The last axis of a robot is driven from behind its elbow, and this is the long middle piece of that drive line. Two end stubs are joined to it for good: their shoulders stand 698.5 mm apart, each has a spigot of 7.98 mm diameter and 14 mm length, and their collars are 12.7 mm across. The finished shaft runs in bearings 716 mm apart, inside a second shaft that narrows to 14.5 mm at its ends. It carries 1.1 N m at peak and turns at about 1,900 rpm; whirling must be avoided. 300 a year.

Torque is small, so whirling decides. I use drawn S355 tube, 12.7 mm outside with a 2.4 mm wall. It weighs 0.61 kg/m and has EI = 228 N m². Over 716 mm its first critical speed is about 59 Hz, or 3,500 rpm, nearly twice the running speed. A solid bar of the same diameter would come to about 3,000 rpm, since its inner metal adds more mass than stiffness.

The tube leaves 0.9 mm all round where the outer shaft narrows. At 1.1 N m it twists about 0.25°.

It is sawn to 698.5 mm. The drawn bore of 7.9 mm is too rough a fit for the stubs, so both ends are reamed to 8 mm, 15 mm deep, 1 mm more than the spigots need. S355 welds well, and the stubs are TIG welded in. Both welds lie where the outer shaft narrows, so they are dressed flush with the tube; a raised bead would eat up the 0.9 mm.

The part in build123d (millimetres):

```python
"""Inner shaft."""

import math
from typing import NamedTuple
from build123d import *

FOREARM_LENGTH = 785  # axis 3 to axis 5, along axis 4
STOCK = 3  # on the machined faces of castings
LEAD = 0.5  # lead-in of bores, spigots and shaft ends
FLOAT = 1
PITCH = {3: 0.5, 4: 0.7, 5: 0.8, 6: 1, 8: 1.25, 10: 1.5, 12: 1.75}
MARK_WIDE, MARK_INTO = 6, 3  # of the zero marks
X, Y, Z = Vector(1, 0, 0), Vector(0, 1, 0), Vector(0, 0, 1)
B6800 = (10, 19, 5)


class Holes(NamedTuple):
    """A set of like holes. kind: drill, ream or tap (d is then the thread)."""
    at: list
    way: Vector
    d: float
    depth: float
    kind: str = "drill"
    seat: tuple = ()  # counterbore or spot face: diameter, depth
    sink: float = 0  # countersink diameter
    pitch: float = 0
    beyond: float = 0  # how deep the core hole goes

    @property
    def lead(self):
        return self.pitch or PITCH[self.d]

    @property
    def core(self):
        """Diameter and depth of the tapping hole."""
        return round(self.d - self.lead + 0.001, 1), self.beyond or self.depth + 2 * self.lead


class Bore(NamedTuple):
    """A round seat, from its mouth at `at` down `way`, with a lead-in."""
    at: Vector
    way: Vector
    d: float
    depth: float
    lead: float = LEAD
    over: float = STOCK + 3  # cast metal that may stand before the mouth


class Mark(NamedTuple):
    """A zero mark: a slot in a rim, open along `out`. At an axis's zero one gauge blade enters the slots of both its links."""
    at: Vector
    out: Vector
    way: Vector
    depth: float = 6


def along(at, way=Z, side=None):
    """The place at `at` with its z along `way` and its x toward `side`."""
    return Location(Plane(Vector(at), side or (Y if abs(Vector(way).X) > 0.9 else X), way))


def broken(points):
    """An outline of (diameter, z) or (diameter, z, chamfer) corners as (radius, z) points."""
    flat, out = [Vector(p[0] / 2, p[1]) for p in points], []
    for k, p in enumerate(points):
        sides = (flat[k - 1], flat[(k + 1) % len(flat)]) if len(p) > 2 and p[2] else ()
        out += [flat[k] + (q - flat[k]).normalized() * p[2] for q in sides] or [flat[k]]
    return [(round(v.X, 4), round(v.Y, 4)) for v in out]


def half_section(points):
    return Face(Wire.make_polygon([(r, 0, z) for r, z in broken(points)]))


def round_body(points, at=Location()):
    return at * Solid.revolve(half_section(points), 360, Axis.Z)


def hole_body(h):
    steps = [(h.seat[0], -STOCK - 3), h.seat, (h.d, h.seat[1])] if h.seat else [(h.sink, -1), (h.sink, 0), (h.d, (h.sink - h.d) / 2)] if h.sink else [(h.d, -1)]
    steps += [(h.d, h.depth)] + ([(h.core[0], h.depth), h.core] if h.kind == "tap" else [])
    return round_body([(0, steps[0][1]), *steps, (0, steps[-1][1])])


def bore_body(b):
    mouth = [(b.d + 2 * b.lead, -b.over), (b.d + 2 * b.lead, 0), (b.d, b.lead)] if b.lead else [(b.d, -b.over)]
    return round_body([(0, -b.over), *mouth, (b.d, b.depth), (0, b.depth)], along(b.at, b.way))


def mark_outline(m):
    radius = MARK_WIDE / 2
    return along(m.at - m.way - m.out * MARK_INTO, m.way, m.out) * belt([(radius, 0, radius), (radius + 8, 0, radius)])


def machine(*features):
    """Takes bores, marks and holes off the part that is being built."""
    cutters = [bore_body(f) for f in features if isinstance(f, Bore)]
    cutters += [Solid.extrude(mark_outline(f), f.way * (f.depth + 1)) for f in features if isinstance(f, Mark)]
    cutters += [along(p, f.way) * hole for f in features if isinstance(f, Holes) for hole in [hole_body(f)] for p in f.at]
    if cutters:
        add(cutters, mode=Mode.SUBTRACT)


def belt(circles, inset=0):
    """The face inside a band laid counter-clockwise round circles (x, y, r); it passes outside those of negative r."""
    spots = [(Vector(x, y), r - inset) for x, y, r in circles]
    pairs = list(zip(spots, spots[1:] + spots[:1]))
    turns = [math.atan2((b - a).Y, (b - a).X) - math.acos((r - s) / (b - a).length) for (a, r), (b, s) in pairs]
    pieces, out = [], lambda t: Vector(math.cos(t), math.sin(t))
    for k, ((a, r), (b, s)) in enumerate(pairs):
        sweep = (turns[k] - turns[k - 1]) % math.tau - (math.tau if r < 0 else 0)
        pieces.append(Edge.make_three_point_arc(*(a + out(turns[k - 1] + sweep * f) * r for f in (0, 0.5, 1))))
        pieces.append(Edge.make_line(a + out(turns[k]) * r, b + out(turns[k]) * s))
    return Face(Wire(pieces))


CIRCLIP_SLOT = 1.3
CIRCLIP_EDGE = 1.7
WHEEL_5_X = -66.5
WHEEL_5_LONG = 22


class Mitre(NamedTuple):
    """A stock mitre gear. Its apex is the origin and it lies along z."""
    module: float
    teeth: int
    wide: float
    bore: float
    hub: float
    shim: float  # outside diameter
    front: float
    back: float  # of its shim
    key: tuple  # width, length, middle
    screw: tuple  # thread, length, place


MITRE_5 = Mitre(2, 28, 8, 25, 40, 30, 22, 42, (8, 12, 35), (4, 5, 36))
MITRE_6 = Mitre(1.5, 18, 5.5, 10, 18, 12, 10.5, 22, (3, 8, 15.5), (3, 3, 18))
INNER_TUBE = (12.7, 2.4, 8)
INNER_COLLAR = 6
SPIGOT = 14
INNER_JOURNAL = MITRE_6.back - MITRE_6.front + B6800[2]
OUTER_ENDS = (MITRE_5.front - FOREARM_LENGTH, WHEEL_5_X + WHEEL_5_LONG + CIRCLIP_SLOT + CIRCLIP_EDGE)  # from axis 3
INNER_ENDS = (OUTER_ENDS[0] + B6800[2] - INNER_JOURNAL, OUTER_ENDS[1] - B6800[2] + INNER_JOURNAL - FLOAT)  # the coupling takes up the rear float
INNER_LONG = INNER_ENDS[1] - INNER_ENDS[0] - 2 * (INNER_JOURNAL + INNER_COLLAR)


def reamed_ends(size, long):
    return [Holes([Z * z], way, size[2], SPIGOT + 1, "ream") for z, way in ((0, Z), (long, -Z))]


size = INNER_TUBE
long = INNER_LONG

with BuildPart() as tube:
    with BuildSketch():
        Circle(size[0] / 2)
        Circle(size[0] / 2 - size[1], mode=Mode.SUBTRACT)
    extrude(amount=long)
    machine(*reamed_ends(size, long))

result = tube.part
```
